On each side of a conveyor's drive, a sheet channel covers a moving piston rod, and its free end needs a support that holds it 50 mm off the side plate. The support sits over the open mouth of a 20.4 mm wide slot in that plate and must also tie the two jaws together, using tapped M6 holes 22 mm above and below the slot's centre line. Inside, the channel is 66 mm wide with 2.5 mm bend radii, and the rod's end piece comes to 10 mm from the line of the M6 holes; the load is only the guard's weight and a knock, and 400 are needed a year.

This is a spacer and a tie in one, so a plain block does the job. It is sawn from 60 × 12 flat bar in 6061-T6, to a length of 50, which is the channel's distance from the plate. Only two holes are then drilled, and the block is tumbled and anodised.

Two 6.6 holes, 44 apart, take long M6 screws through channel and block into the plate. They lie on either side of the slot, so the clamped block bridges its mouth.

The channel's bends leave 61 of flat inside, and the 60 width sits on that flat without riding up the radii. At 12 thick, the block reaches 6 from the screw line. That leaves 4 to the rod's end piece, and 2.7 of metal on each side of the holes.

The part in OpenSCAD (millimetres):

```openscad
// Guard block.

$fn = 96;

clear_6 = 6.6;
block_h = 60;
block_out = 50;
block_pitch = 44;
guard_block = [-779, 12];

t = guard_block[1];
eps = 0.01;

difference() {
    translate([-t / 2, -block_h / 2, 0])
        cube([t, block_h, block_out]);

    for (s = [-1, 1])
        translate([0, s * block_pitch / 2, -eps])
            cylinder(d = clear_6, h = block_out + 2 * eps);
}
```
